All supplies of a robot arm enter through one removable panel at the back of its cast base. The casting has an opening of 240 × 186 mm, framed by eight M6 threads at the corners and side middles of a 264 × 212 mm rectangle. The panel carries two heavy-duty connector housings (cut-out 36 × 112 mm, M4 screws at 32 × 130 mm), a socket and an air fitting with M20 threads, and an earth bar inside with M4 screws 84 mm apart. A 90 × 84 mm battery board must come out without removing the panel; its cover is 108 × 112 mm with M4 screws at 68 × 100 mm. Plugs are pushed and pulled by hand, outdoors. Plan for 400 a year.

A flat sheet with many openings suits laser cutting, and 4 mm of S235 is stiff under a hand on the plugs. It also holds M4 threads of nearly six turns, so connectors and cover fasten from outside without nuts. Screw holes are drilled and tapped after cutting, and the plate is painted. The threads are masked, and so is a strip of 100 × 14 mm on the back, centred between the earth bar's two holes: the power connector brings in 400 V, and the bar earths the plate only through bare metal.

The plate measures 286 × 236 mm with 8 mm corners, which covers the casting's frame beyond the eight screws. The two connector cut-outs stand side by side, 68 mm apart. Right of them a 94 × 88 mm window lets the board through, and the cover overlaps it by 7 mm at the sides and 12 mm above and below. Socket and air fitting sit under the window in 20.5 mm holes. The earth bar hangs behind the strip above the connectors. All of it falls within the casting's opening, so nothing behind the plate meets the frame.

The part in OpenSCAD (millimetres):

```openscad
// Connector plate.

$fn = 96;

function grid(xs, ys) = [for (x = xs, y = ys) [x, y]];

PANEL_SIZE = [286, 236];
PANEL_T = 4;
PANEL_SCREWS = concat(grid([-132, 0, 132], [-106, 106]), grid([-132, 132], [0]));
CONNECTORS = [[-80, -22], [-12, -22]];  // power, encoder
CONNECTOR_CUT = [36, 112];  // heavy-duty housing, size 24 B
CONNECTOR_SCREWS = grid([-16, 16], [-65, 65]);
USER_SOCKET = [44, -56];
AIR_INLET = [92, -56];
BOARD_AT = [70, 37];
HATCH_OPENING = [94, 88];
HATCH_SCREWS = grid([-34, 34], [-50, 50]);
EARTH_BAR_AT = [-50, 70];
EARTH_BAR_SCREWS = grid([-42, 42], [0]);

module rounded_rectangle(size, corner) {
    offset(r = corner)
        square([size.x - 2 * corner, size.y - 2 * corner], center = true);
}

module holes(points, d) {
    for (p = points)
        translate(p) circle(d = d);
}

linear_extrude(height = PANEL_T)
difference() {
    rounded_rectangle(PANEL_SIZE, 8);

    // connector housings
    for (at = CONNECTORS)
        translate(at) {
            rounded_rectangle(CONNECTOR_CUT, 2);
            holes(CONNECTOR_SCREWS, 4);
        }

    // hatch
    translate(BOARD_AT) {
        rounded_rectangle(HATCH_OPENING, 2);
        holes(HATCH_SCREWS, 4);
    }

    holes(PANEL_SCREWS, 6.6);
    holes([USER_SOCKET, AIR_INLET], 20.5);
    translate(EARTH_BAR_AT) holes(EARTH_BAR_SCREWS, 4.5);
}
```
